- Purpose: the bearing on which a swimmer's paddle rocks, under water and without grease.
- It turns on a fixed 0.8 mm copper wire, between two flat faces 8.9 mm apart.
- It is fixed in the paddle's wooden block, in a round-bottomed groove of 1.25 mm radius and 0.9 mm depth, concentric with the wire. It also closes the pocket of a magnet just below the groove.
- With its paddle it enters the hull through an opening 9 mm high, lying upright in it.
- Motion: 93 degrees, three to five times a second. The drive gives at most 0.12 N mm, so friction must stay far below that. Side load is about 0.02 N.
- Twenty a year.

Friction is the point to watch. At 0.02 N on a 0.4 mm radius, even a coefficient of 0.5 costs only 0.004 N mm, so a plain bearing wetted by the water is enough, and a rolling one would only add parts that rust.

I turn it from polycarbonate, which is tough enough to drill with a thin wall and takes glue. The bore is 1.0 mm on the 0.8 mm wire: loose, so that a slightly bent wire doesn't bind it. The outside is 2.45 mm, which leaves a thin glue film in the groove.

A length of 8.6 mm gives 0.15 mm of float at each end between the flat faces and still passes the 9 mm opening. The long bore keeps the paddle from tilting on its loose fit. The bore has 0.3 mm lead-ins for the wire, and the outer edges are broken by 0.15 mm.

The part in CadQuery (millimetres):

```python
"""Hinge sleeve. A paddle's plain bearing on its pin, lubricated by the water."""

import cadquery as cq

LEAD_IN = 0.3
SMALL_LEAD_IN = 0.15
SLEEVE_D = 2.45
SLEEVE_BORE = 1  # loose on the 0.8 mm wire, so that a slight bend in it doesn't bind
SLEEVE_L = 8.6  # passes the window upright

sleeve = (
    cq.Workplane("XZ")
    .circle(SLEEVE_D / 2)
    .circle(SLEEVE_BORE / 2)
    .extrude(SLEEVE_L / 2, both=True)
    .edges(cq.selectors.RadiusNthSelector(-1))
    .chamfer(SMALL_LEAD_IN)
    .edges(cq.selectors.RadiusNthSelector(0))
    .chamfer(LEAD_IN)
)

result = sleeve
```
